Inside the wrist of a robotic couch, a short shaft carries the yaw drive from a mitre gear to a spur gear; two are fitted, so 40 are needed a year. From the mitre gears' apex, the mitre gear (15 mm bore, 5 mm key) lies at 16 to 32 mm with a 1 mm shim behind it, ball bearings of 15 × 32 × 9 mm at 33 to 42 and 135 to 144 mm, a 6 mm spacer next, and the spur gear (15 mm bore, 5 mm key, 16 mm wide) at 150 to 166 mm, which must slide off outwards. It passes 28 N m either way at up to 145 rpm in grease, while the mitre gear pushes it away from the apex against the far bearing, whose outer ring is held.

The keys set the material. At 7.5 mm radius, 28 N m is 3.7 kN, and a 5 × 5 × 12 key bears on 7 × 3 mm of its seat: 178 MPa. I use 42CrMo4, turned, with the seats ground and the keyseats milled.

Between the bearings the shaft is 19 mm thick, from 42 to 135 mm. The two ends of that length are the shoulders for the inner rings, and the outer one passes the mitre gear's thrust to the far bearing. At 19 mm they stay clear of the outer rings.

The seats for bearings and mitre gear are 15.01 mm. From 144 mm outwards the shaft drops to 14.97 mm, so the spur gear slides on by hand. A groove for a 15 mm circlip at 166 mm keeps the gear there, and the shaft ends 3 mm beyond the gear. Overall it is 153 mm long.

CAD program (build123d, mm):

```python
"""Cross shaft."""

import math
from functools import cache
from itertools import pairwise
from typing import NamedTuple
from build123d import *

PRESS = 0.03  # off the shaft's diameter where the spur gear slides on
SNUG = 0.01  # k5, on a small bearing's seat
SHIM = 1  # behind the mitre gear: shim rings, picked to suit at assembly
LEAD = 0.8  # chamfer that leads into a seat
BREAK = 0.5  # chamfer on turned edges, and on cut ones that a hand meets


class Seat(NamedTuple):
    """A round recess in a face, with a lead-in; an island in its middle stays standing."""
    face: Plane
    d: float
    depth: float
    island: float = 0
    lead: float = LEAD


def machine(*cuts):
    """Cuts holes and seats into the part being built."""
    for cut in cuts:
        if isinstance(cut, Seat):
            r, inner, lead = cut.d / 2, cut.island / 2, cut.lead
            mouth = [(r, -lead), (r + lead, 0)] if lead else [(r, 0)]
            with Locations(cut.face):
                add(revolved([(inner, -cut.depth), (r, -cut.depth), *mouth, (inner, 0)]), mode=Mode.SUBTRACT)
            continue
        steps = [(d / 2, depth) for d, depth in ((cut.d, cut.depth), (cut.thread, cut.thread_depth), (cut.head, cut.head_depth)) if d]
        if len(steps) > 1 and steps[0][1] == steps[1][1]:
            del steps[0]
        wall = [(0, -cut.depth), *((r, -z) for k, (r, depth) in enumerate(steps) for z in (depth, steps[k + 1][1] if k + 1 < len(steps) else 0))]
        if cut.cone:
            wall[-1:] = [(steps[-1][0], steps[-1][0] - cut.cone / 2), (cut.cone / 2, 0), (cut.cone / 2, 1)]
        with Locations(cut.face), Locations(*cut.points):
            add(revolved([*wall, (0, wall[-1][1])]), mode=Mode.SUBTRACT)


def revolved(profile, blend=0):
    """The solid of a half section (radius, z) about z; blend rounds its corners off the axis."""
    with BuildPart() as solid:
        with BuildSketch(Plane.XZ) as section:
            Polygon(*(profile if area(profile) > 0 else profile[::-1]), align=None)
            if blend:
                fillet([v for v in section.vertices() if v.X > 0.01], blend)
        revolve(axis=Axis.Z)
    return solid.part


def area(outline):
    return sum(a[0] * b[1] - a[1] * b[0] for a, b in pairwise([*outline, outline[0]])) / 2


def broken(profile, size=BREAK):
    """A half section, listed anticlockwise, with its outside corners chamfered."""
    out = []
    for a, b, c in zip([profile[-1], *profile], profile, [*profile[1:], profile[0]]):
        into, away = Vector(b) - Vector(a), Vector(c) - Vector(b)
        if b[0] > 0 and into.normalized().cross(away.normalized()).Z > 0.9 and min(into.length, away.length) > 1.9 * size:
            out += [tuple(round(v, 4) for v in Vector(b) + way.normalized() * size)[:2] for way in (-into, away)]
        else:
            out.append(b)
    return out


def tube(bore, outside, start, end):
    return [(bore / 2, start), (outside / 2, start), (outside / 2, end), (bore / 2, end)]


def stepped(*lengths):
    """The outline of a shaft from its lengths, each a diameter, from z and to z."""
    return [(d / 2, z) for d, start, end in lengths for z in (start, end)]


class Bearing(NamedTuple):
    bore: float
    outside: float
    width: float
    split: float  # outside diameter of the inner ring
    track: float = 0  # depth of the balls' track, where it alone holds the outer ring


class Key(NamedTuple):
    """DIN 6885 form A; sunk is the depth of its seat in the shaft, room that of the keyway in the hub."""
    width: float
    height: float
    length: float
    sunk: float
    room: float


SMALL_KEY = Key(5, 5, 12, 3, 2.3)


@cache
def make_key(key):
    """Lies along z, on the floor of its seat at x = 0."""
    with BuildPart() as piece:
        with BuildSketch(Plane.YZ):
            SlotOverall(key.length, key.width, rotation=90)
        extrude(amount=key.height)
    return piece.part


def key_place(key, shaft_d, z):
    return Pos(shaft_d / 2 - key.sunk, 0, z)


class Clip(NamedTuple):
    """DIN 471, and its groove."""
    shaft: float
    groove: float
    width: float
    thickness: float
    outside: float


SHAFT_CLIPS = {clip.shaft: clip for clip in (Clip(15, 14.3, 1.1, 1, 18.4), Clip(30, 28.6, 1.6, 1.5, 35.2), Clip(45, 42.5, 1.85, 1.75, 51.4), Clip(140, 136, 4.15, 4, 154.4), Clip(200, 195, 4.15, 4, 217))}


class Shaft(NamedTuple):
    profile: list
    keys: list  # key, diameter, z
    clips: tuple = ()  # clip, z where its groove starts
    holes: tuple = ()


class Mitre(NamedTuple):
    """A stock mitre gear with its apex at the origin and its hub toward +z."""
    module: float
    teeth: int
    face: float
    bore: float
    key: Key
    hub: tuple  # of (diameter, to z)


def mitre_toe(gear):
    return round(gear.module * gear.teeth / 2 - gear.face / math.sqrt(2))


SMALL_SEAT = 33
SMALL_MITRE = Mitre(2, 22, 9, 15, SMALL_KEY, ((26, SMALL_SEAT - SHIM),))
CROSS_BEARING = Bearing(15, 32, 9, 20.4)
TRAIN_Y = 150
TRAIN_FACE = 16
CROSS_NEAR = SMALL_SEAT
CROSS_FAR = 135
CROSS_CLIP_Z = CROSS_FAR + CROSS_BEARING.width
TRAIN_END = TRAIN_Y + TRAIN_FACE
CROSS_SHAFT = Shaft(broken([(0, mitre_toe(SMALL_MITRE)), *stepped((15 + SNUG, mitre_toe(SMALL_MITRE), CROSS_NEAR + CROSS_BEARING.width), (19, CROSS_NEAR + CROSS_BEARING.width, CROSS_FAR), (15 + SNUG, CROSS_FAR, CROSS_CLIP_Z),
                                                                  (15 - PRESS, CROSS_CLIP_Z, TRAIN_END + 3)), (0, TRAIN_END + 3)]), [(SMALL_KEY, 15, 25), (SMALL_KEY, 15, TRAIN_Y + TRAIN_FACE / 2)], [(SHAFT_CLIPS[15], TRAIN_END)])
shaft = CROSS_SHAFT

with BuildPart() as piece:
    add(revolved(shaft.profile))
    for key, d, z in shaft.keys:
        add(key_place(key, d, z) * make_key(key), mode=Mode.SUBTRACT)
    for clip, z in shaft.clips:
        add(revolved(tube(clip.groove, clip.outside, z, z + clip.width)), mode=Mode.SUBTRACT)
    machine(*shaft.holes)

result = piece.part
```
